Two small air pumps share one moving wall, which rocks between them like a door. Please design that wall.

It hangs on a leather strip, 1 mm thick, glued to one of its faces and to the valve block. Distances along the wall are from the block's face. The fixed side boards are 17 mm apart inside, 26 mm high, and end at 44 mm; one leather cover is glued round the edges of all three, so height and end must match. The wall stands midway. A crank moves a 1.5 mm steel pin, upright in its top edge 34 mm along, by 3.2 mm each way, up to 9 strokes a second. The pin is glued 6 mm deep. Pressure reaches 1.1 kPa. Rooms are dry in winter and damp in summer, and the wall mustn't warp or touch the sides. We build 200 a year.

Plywood is light, takes glue well on faces and edges, and warps less than solid wood, so I laser cut the board from 4 mm sheet.

It is 26 mm high and runs from 2 to 44 mm. The 2 mm gap at the block is where the leather bends. With the hinge line about 1 mm from the block, the pin's 3.2 mm on a 33 mm lever rocks the board 5.5° each way. Its end then moves 4.1 mm. The thickness leaves 6.5 mm on either side, so about 2.4 mm remains at the end of a stroke.

The pin's hole is 1.55 mm wide and 6 mm deep, drilled into the edge at mid thickness, with 1.2 mm of wood either side. The load is light: 1.1 kPa on 42 x 26 mm is 1.2 N, or about 0.8 N at the pin.

The part in build123d (millimetres):

```python
"""Divider."""

from build123d import *

SEAM = 0.05  # gap for solder or glue
PIN_D = 1.5
BLOCK_H = 26
BOARD_L = 44
DIVIDER_T = 4
HINGE_GAP = 2
DIVIDER_X = 17.5
DRIVE_PIN_AT = (DIVIDER_X + DIVIDER_T / 2, 34)
PIN_SEAT = 6


def board(thickness, start, *holes):
    """A bellows board: x along it from the block's face, y up; holes as (plane, diameter, depth)."""
    with BuildPart() as plank:
        with Locations((start, 0, 0)):
            Box(BOARD_L - start, BLOCK_H, thickness, align=Align.MIN)
        for plane, d, depth in holes:
            with Locations(plane):
                Hole(d / 2, depth)
    return plank.part


def edge_hole(along, thickness):
    return Plane((along, BLOCK_H, thickness / 2), z_dir=(0, 1, 0)), PIN_D + SEAM, PIN_SEAT


result = board(DIVIDER_T, HINGE_GAP, edge_hole(DRIVE_PIN_AT[1], DIVIDER_T))
```
